A handset has an empty pocket in its right side, walled off from the circuit, and this part closes it. The handset runs on AAA cells and has no charger. Datum: the seam plane, x right, y up, z toward the user.

It swings about a fixed post along z at (40.2, 1.9). The post is 2.15 mm thick at its foot, z −9, and 2 mm at the seam. The opening runs from beside the post down to y −19.3, and from z −9.15 to 0. At its lower end a notch in the shell, to y −21 and from the seam down to z −5, lets a fingernail behind the hatch. The handset's side is curved, leans 9° and is 1.9 mm thick; the closed part should continue it. A rib ends at (43, −14) as a rest. For latching there is a ridge with a round end, 1.3 mm thick, centred at (36.5, −18.8) and standing to z −4. A buttress 2.8 to 8 mm inward from the post should stop it at 50° open.

A fingernail opens it, so about 5 N at most. 100,000 a year.

The outside must carry on a curved, leaning wall, so the hatch is a piece of that same 1.9 mm wall, 8.8 mm high, moulded in ABS along its hinge.

A 4.8 mm hub with a tapered bore, 2.35 mm at its mouth, drops over the post with 0.2 mm of play. A lug reaches 5.2 mm inward from the axis and meets the buttress at 50°. A small pad takes the rest at (43, −14), so the closed face lies level.

The latch is a finger 1 mm thick and 5 mm high, springing over about 7 mm, with a barb that overlaps the ridge by about 0.55 mm. Bending it aside takes 3 × 2,300 MPa × 0.42 mm⁴ × 0.55/7³ = 4.6 N at the barb, and strains the finger by 1.5 × 1 × 0.55/7² = 1.7 %. ABS stands that for a hatch that is seldom opened. The pull at the fingernail also depends on friction, and is to be tested.

The part in CadQuery (millimetres):

```python
"""Side hatch."""

import math
import cadquery as cq

DRAFT = 1
BORE_DRAFT = 0.6
PLAY = 0.2
SHUT_OFF = 3  # lean of a window where the mould's halves meet
HANDSET_PLAN = [(0, 34.4), (9, 33.3), (17, 30.6), (25, 26.4), (33, 20.3), (39.5, 12.5), (44, 3), (46.7, -7), (46.6, -16), (44, -23.5), (37, -29.3),
                (29, -32.5), (22, -30.3), (15.5, -25), (7, -21.8), (-2, -21.1), (-10, -21.8), (-17.5, -25), (-23, -30), (-30, -32.5), (-38, -29.5),
                (-44.5, -23), (-48, -15), (-47.4, -6), (-45.6, 3), (-42.5, 12), (-36.5, 19.8), (-28.5, 25.7), (-19, 30.6), (-9.5, 33.6)]
HANDSET_WALL = 1.9
BACK_Z = -14
HANDSET_LEAN = 9
BACK_ROUND, LIP = 2.4, (1, 1.2)  # lip: how far inside, height
HATCH_END = -19
HATCH_Z = -9
HATCH_POST = (40.2, 1.9)
HATCH_FACES = 20.5
HATCH_PIN = 2
HATCH_HUB = 4.8
HATCH_LUG = (5.2, 2.4)
HATCH_REST = (43, -14)
CATCH_AT, CATCH_T, CATCH_H, CATCH_BARB = (35.7, -17.9), 1, 5, 0.7  # the hatch's springy finger: under its barb, thickness, height, barb


def tan(degrees):
    return math.tan(math.radians(degrees))


def post(d, z0, z1, draft=BORE_DRAFT):
    """A round boss or hole that is d across at z0 and narrows toward z1."""
    height = z1 - z0
    cone = cq.Solid.makeCone(d / 2, d / 2 - height * tan(draft), height)
    return cq.Workplane(obj=cone).translate((0, 0, z0))


def prism(outline, z0, z1, draft):
    """An outline drawn from z0 to z1, narrowing by the draft."""
    solid = outline.extrude(abs(z1 - z0), taper=draft)
    return (solid if z1 > z0 else solid.mirror("XY")).translate((0, 0, z0))


def oblong(x0, x1, y0, y1):
    return cq.Workplane("XY").moveTo((x0 + x1) / 2, (y0 + y1) / 2).rect(x1 - x0, y1 - y0)


def handset_ring(z, inside):
    """The handset's outline at height z, moved inward: a right and a left half."""
    def slope(points, k):
        return (points[(k + 1) % len(points)] - points[k - 1]) * 0.5

    plan, half = [cq.Vector(*p) for p in HANDSET_PLAN], len(HANDSET_PLAN) // 2
    ring = []
    for k, p in enumerate(plan):
        along = slope(plan, k).normalized()
        ring.append(cq.Vector(p.x + along.y * inside, p.y - along.x * inside, z))
    return cq.Wire.assembleEdges([
        cq.Edge.makeSpline((ring + ring)[k:k + half + 1], tangents=[slope(ring, k), slope(ring, half - k)],
                           parameters=list(range(half + 1)), scale=False)
        for k in (0, half)
    ])


def rear_body(depth=0.0):
    """The slanted sides of the rear shell's outside, or of the room so far within it."""
    radius, floor, slant = BACK_ROUND - depth * 0.7, BACK_Z + depth, tan(HANDSET_LEAN)
    top = LIP[1] + bool(depth)
    rows = (top, (top + floor + radius) / 2, floor + radius)
    return cq.Workplane(obj=cq.Solid.makeLoft([handset_ring(z, depth - z * slant) for z in rows]))


def at_hinge(part):
    return part.rotate((0, 0, 0), (0, 0, 1), HATCH_FACES).translate((*HATCH_POST, 0))


def hatch_window(grow, past_hinge, top):
    """The part of the right side that the hatch takes."""
    lean = top * tan(SHUT_OFF)
    hinge_end = at_hinge(prism(oblong(-20, 20, -40, past_hinge + lean), top, HATCH_Z - grow / 2, SHUT_OFF))
    return hinge_end.intersect(prism(oblong(HATCH_POST[0] - 3, 55, HATCH_END - grow - lean, 20), top, HATCH_Z - grow / 2, SHUT_OFF))


CATCH_TIP = (CATCH_AT[0], CATCH_AT[1] - CATCH_BARB)

(length, width), (x, y) = HATCH_LUG, HATCH_REST
u, v = CATCH_AT
finger = [(u - 0.7, v + CATCH_T), (u - 0.7, v), CATCH_TIP, (u + 1.1, v), (x + 1, v), (x + 1, v + CATCH_T)]
finger_wire = cq.Workplane("XY").polyline(finger).close().offset2D(0.03, "intersection").val()
finger_sketch = cq.Sketch().face(finger_wire).vertices("<Y").fillet(0.33).reset()

hatch = (
    rear_body()
    .cut(rear_body(HANDSET_WALL))
    .union(prism(oblong(x, x + 1.8, y - 0.8, y + 0.8), HATCH_Z, HATCH_Z + 3, BORE_DRAFT))  # the pad that meets the shell's rib
    .intersect(hatch_window(0, 1, -PLAY))
    .cut(at_hinge(prism(oblong(-10, 10, -0.2, 10), 0, HATCH_Z - 1, DRAFT)))  # the hinge end draws with the hub
    .union(prism(cq.Workplane("XY").placeSketch(finger_sketch), HATCH_Z, HATCH_Z + CATCH_H, 0.5))
    .union(at_hinge(prism(oblong(-length, 0, -width / 2, width / 2), HATCH_Z, HATCH_Z + 5.5, BORE_DRAFT)))
    .union(at_hinge(post(HATCH_HUB, HATCH_Z, -PLAY)))
    .cut(at_hinge(post(HATCH_PIN + 0.35, HATCH_Z, 0, 0.5)))
)

result = hatch
```
